Four of these carry most of what lies outside the steel frame of a hull cleaning robot, one in each mirrored quarter, 16 a year. With x from the robot's middle and y from its deck face, the frame's M12 screws enter at x 90 and 470, y 100 and 445 mm. Deck panels rest at y 70 as far as x 830, then at y 10; an end bar meets it at x 1217, and a wheel beam at y 395 with M8 screws at x 850 and 960. Thruster feet take M8 screws at x 640 and 690, y 162 and 282, and at (1054, 208) and (1078, 184); pump and pod feet at x 170 and 310, y 197 and 247. Cables and hoses must cross it near the frame. Some 80 kg hangs 350 mm beyond the outer frame screws, square to its face, and doubles in a snatching lift. It stays in sea water.

HDPE suits a large part that lives in the sea: it does not corrode, and at 0.95 kg/L it carries its own weight there. The outline is routed from 50 mm plate and the holes are drilled in a jig.

The plate is symmetric about its middle plane, with through holes wherever possible and countersinks on both faces. Turned over, the same part fits all four quarters, each of which uses only some of its holes.

Three windows, 80, 90 and 140 mm wide and about 250 high, let cables and hoses through. The widest crosses the outer frame screws, where 110 mm of width is left beside window and inserts. The lift gives 1.6 kN × 350 mm = 560 N m there, and 560,000/(110 × 50²/6) = 12 MPa, about half of HDPE's yield.

Threads cut in HDPE strip, so the frame's and the edges' screws run in stainless inserts. In a 50 mm edge an M8 insert, 12 mm outside, keeps 19 mm on each side.

CAD program (build123d, mm):

```python
"""Rib."""

import math
from build123d import *

PITCH = {3: 0.5, 4: 0.7, 5: 0.8, 6: 1, 8: 1.25, 10: 1.5, 12: 1.75, 16: 2, 18: 2.5}  # ISO coarse threads
CLEAR = {3: 3.4, 4: 4.5, 5: 5.5, 6: 6.6, 8: 9, 10: 11, 12: 13, 16: 17}  # clearance holes
INSERTS = {8: (12, 18), 10: (16, 22), 12: (18, 30)}  # stainless threaded inserts for the HDPE: outer thread, length
TUBE = 50
FRAME_Z = 190
FRONT_Y, REAR_Y = 100, 445
FRAME_SCREWS_X = (90, 470)
RIB_IN, RIB_T = FRAME_Z + TUBE / 2, 50
RIB_OUT = RIB_IN + RIB_T
RIB_START, RIB_STEP, RIB_END = 40, 830, 1250
RIB_DEEP, RIB_TAPER = 468, (700, 770)
RIB_WINDOWS = [(100, 280, 80, 250), (240, 280, 90, 250), (444, 276, 140, 252)]  # x, y, width, height: ways for cables and hoses
BACK_Y, BACK_T = 395, 25  # rear face of the corner boxes
ROUTED_R = 9  # inside corners of routed plates
PANEL_T = 10
PANEL_TOP = 621
PANEL_SCREWS_X = (952, 1068, 1180)
END_INSIDE = [(1222, PANEL_TOP), (1222, 580), (1196, 355), (1217, 320), (1217, 198), (1260, 163)]
END_BAR_T = 40
END_IN = END_INSIDE[0][0]
RAIL_FRONT = 20
BUMPER_SCREWS_X = (930, 1170)
POST_T, POST_BUMPER_Y, POST_SCREWS_Z = 30, 445, (310, 430)
BACK_SCREWS_X = (905, 1060)
KNEE_SCREWS_X = (870, 960, 1050)
KNEE_SCREW = (24, 60)
KNEE_HEEL = BACK_Y - BACK_T
RIB_CLIPS = [(590, 338), (750, 338)]
NOSE_X = 1235
NOSE_SCREWS_Y = (130, 315)
DECK_SINK = 40
DECK_BACK = 70
WING_X = (115, 380, 635)
DECK_SCREW_X = 715
SCOOP_SCREW = (1024, 93)
COVER_KNEE = 340
COVER_SLOPE = 25
SKIN_T = 2.8
COVER_POCKET_AT = (335, -22)
COVER_FLOOR = 45
COVER_SCREW_S = COVER_POCKET_AT[1]
CLEAT_SCREWS_Y = (150, 185)
ARCH_KNEE = (330, 970)
ARCH_SLOPE = 15
STRIP_SINK = 18
STRIP_SCREW_X = 220
STRIP_SCREW_U = 620
COLLAR_BEHIND = 150
PRESS_COLLARS = (COLLAR_BEHIND, 270)  # two, so that the thrust cannot tilt their feet
CORNER_MOUTH = (1214, 195, 479)
PRESS_MOUTH = (665, 12, 440)
END_MOUTH, END_ANGLE = (960, 90, 0), 45
STRUT_SCREW = 17
FOOT_SCREW = 25
BEAM_SCREWS_X = (850, 960)
PLANT_Y = 222
COLLARS_X = (170, 310)
BALL_AT = (-343, 242, 422)
PLANT_SCREWS = [(x, y) for x in COLLARS_X for y in (300, 375)]
PLANT_BOLTS = [(x, REAR_Y) for x in COLLARS_X]  # through a rear longeron and its rib
COMPENSATOR_AT = (1140, 82, -160)
COMPENSATOR_FEET = 70
OIL_HOLE = (905, 24)  # the oil hose passes through the rib
OIL_BLOCK_AT = (525, 235)
OIL_BLOCK_FEET = 73
LAMP_SCREWS_X = (1095, 1115)
CORNER_FLOAT_SCREW = (1000, CORNER_MOUTH[1])
WEDGE_RODS = [(600, 300), (680, 370)]
X, Y, Z = Vector(1, 0, 0), Vector(0, 1, 0), Vector(0, 0, 1)
ON = (Align.CENTER, Align.CENTER, Align.MIN)
CUT = Mode.SUBTRACT


def polar(radius, angle):
    return radius * math.cos(math.radians(angle)), radius * math.sin(math.radians(angle))


END_WAY = -Vector(*polar(1, END_ANGLE))
END_ACROSS = Vector(*polar(1, END_ANGLE - 90))
END_GRIP = Vector(END_MOUTH) - END_WAY * COLLAR_BEHIND
END_FEET = [(p.X, p.Y) for p in (END_GRIP + END_ACROSS * k * STRUT_SCREW for k in (-1, 1))]
PRESS_FEET = [(PRESS_MOUTH[0] + k * FOOT_SCREW, PRESS_MOUTH[1] + behind) for behind in PRESS_COLLARS for k in (-1, 1)]
PLANT_FEET = [(x, PLANT_Y + k * FOOT_SCREW) for x in COLLARS_X for k in (-1, 1)]
COMPENSATOR_SCREWS = [(p.X, p.Y) for p in (Vector(COMPENSATOR_AT) + END_WAY * k * COMPENSATOR_FEET for k in (-1, 1))]
OIL_BLOCK_SCREWS = [(OIL_BLOCK_AT[0], OIL_BLOCK_AT[1] + k * OIL_BLOCK_FEET) for k in (-1, 1)]
BALL_SEAT = (-BALL_AT[0], BALL_AT[1])
COVER_PLANE = Plane((0, DECK_SINK, COVER_KNEE), x_dir=X, z_dir=(0, *polar(1, 180 - COVER_SLOPE)))
LEG_PLANE = Plane((*ARCH_KNEE, 0), x_dir=(*polar(1, -ARCH_SLOPE), 0), z_dir=-Z)  # u along an arch's leg, v down from its top edge


def on_cover(s, n):
    p = COVER_PLANE.from_local_coords((0, s, n))
    return p.Y, p.Z


def on_leg(u, v):
    p = LEG_PLANE.from_local_coords((u, v, 0))
    return p.X, p.Y


def at(origin, way=Z, x=None):
    return Location(Plane(origin=Vector(origin), x_dir=x, z_dir=way))


def drill(mouths, way, d, depth, mode=CUT):
    """Plain holes that start at the mouths and run the given way."""
    with Locations(*[at(mouth, way) for mouth in mouths]):
        Cylinder(d / 2, depth, align=ON, mode=mode)


def blind(mouths, way, d, depth):
    """Drilled holes that end in the drill's point."""
    drill(mouths, way, d, depth)
    with Locations(*[at(Vector(mouth) + Vector(way) * depth, way) for mouth in mouths]):
        Cone(d / 2, 0, 0.3 * d, align=ON, mode=CUT)


def tap(mouths, way, d, depth):
    """Blind tapped holes, drilled three pitches deeper than their thread."""
    drill(mouths, way, d, depth)
    blind([Vector(mouth) + Vector(way) * depth for mouth in mouths], way, round(d - PITCH[d] + 0.01, 1), 3 * PITCH[d])


def edge_seats(name):
    """Blind tapped holes for a piece's M8 inserts."""
    for mouths, way in edge_inserts(name):
        tap(mouths, way, INSERTS[8][0], INSERTS[8][1] + 3)


def through(centres, d):
    """Round holes cut in a plate's sketch, so that they run right through it."""
    with Locations(*centres):
        Circle(d / 2, mode=CUT)


def outline(points, outside=0.0, inside=0.0):
    """A polygon with its outside and inside corners rounded."""
    area = sum(a[0] * b[1] - a[1] * b[0] for a, b in zip(points, [*points[1:], points[0]]))
    points = list(points if area > 0 else reversed(points))
    with BuildSketch() as shape:
        Polygon(*points, align=None)
        for a, b, c in zip([points[-1], *points], points, [*points[1:], points[0]]):
            turn = (b[0] - a[0]) * (c[1] - b[1]) - (b[1] - a[1]) * (c[0] - b[0])
            if turn and (radius := outside if turn > 0 else inside):
                fillet(shape.vertices().sort_by_distance((*b, 0))[0], radius)
    return shape.sketch


def edge_inserts(name):
    """The mouths of the inserts in a piece's edges, and the ways that they run."""
    return {
        "Rib": [([*[(x, DECK_BACK) for x in (*WING_X, DECK_SCREW_X)], *[(x, PANEL_T) for x in PANEL_SCREWS_X]], Y), ([(END_INSIDE[3][0], PANEL_T + END_BAR_T / 2)], -X),
                ([(x, BACK_Y) for x in (*BEAM_SCREWS_X, *LAMP_SCREWS_X)], -Y)],
        "Batten": [([(END_IN, 0)], -X)],
        "Bumper": [([(x, RAIL_FRONT) for x in BUMPER_SCREWS_X], -Y), ([(END_IN + POST_T, POST_BUMPER_Y)], X)],
        "Back plate": [([(x, RIB_OUT) for x in BACK_SCREWS_X], Y), ([(END_IN, z) for z in POST_SCREWS_Z], -X)],
        "Nose plate": [([(y, side * RIB_IN) for y in NOSE_SCREWS_Y], Y * -side) for side in (-1, 1)],
        "Cover cleat": [([(y, RIB_OUT) for y in CLEAT_SCREWS_Y], Y), ([on_cover(COVER_SCREW_S, -COVER_FLOOR - SKIN_T)], Vector(*polar(1, -COVER_SLOPE)))],
        "Arch half": [([(STRIP_SCREW_X, ARCH_KNEE[1])], -Y), ([on_leg(STRIP_SCREW_U, 0)], LEG_PLANE.y_dir)],
    }[name]


ledge, step = PANEL_T + END_BAR_T + ROUTED_R + 1, END_INSIDE[3][0]
with BuildPart() as rib:
    with BuildSketch():
        add(outline([(RIB_START, DECK_BACK), (RIB_STEP, DECK_BACK), (RIB_STEP, PANEL_T), (step, PANEL_T), (step, ledge), (RIB_END, ledge), (RIB_END, BACK_Y),
                     (RIB_TAPER[1], BACK_Y), (RIB_TAPER[0], RIB_DEEP), (RIB_START, RIB_DEEP)], inside=ROUTED_R))
        for x, y, width, height in RIB_WINDOWS:
            with Locations((x, y)):
                RectangleRounded(width, height, 25, mode=CUT)
        through([(x, y) for x in FRAME_SCREWS_X for y in (FRONT_Y, REAR_Y)], INSERTS[12][0])
        through([CORNER_FLOAT_SCREW], INSERTS[10][0])
        through([SCOOP_SCREW, *COMPENSATOR_SCREWS, *OIL_BLOCK_SCREWS, *RIB_CLIPS], 6)
        through([OIL_HOLE, *[(x, KNEE_HEEL - KNEE_SCREW[0]) for x in KNEE_SCREWS_X]], CLEAR[8])
        through([BALL_SEAT], 16)
        through(PLANT_BOLTS, CLEAR[12])
        through(WEDGE_RODS, CLEAR[10])
        through([*PLANT_FEET, *PLANT_SCREWS, *PRESS_FEET, *END_FEET, *[(COVER_POCKET_AT[0], y) for y in CLEAT_SCREWS_Y],
                 *[(x, BACK_Y - BACK_T / 2) for x in BACK_SCREWS_X]], CLEAR[8])
    extrude(amount=RIB_T / 2, both=True)
    with Locations(*[at((NOSE_X, y, k * RIB_T / 2), Z * k) for y in NOSE_SCREWS_Y for k in (-1, 1)]):
        CounterSinkHole(CLEAR[8] / 2, STRIP_SINK / 2, RIB_T / 2, 90)  # for sunk M8 screws that hold a nose plate; a foam fairing lies over their heads
    edge_seats("Rib")

result = rib.part
```
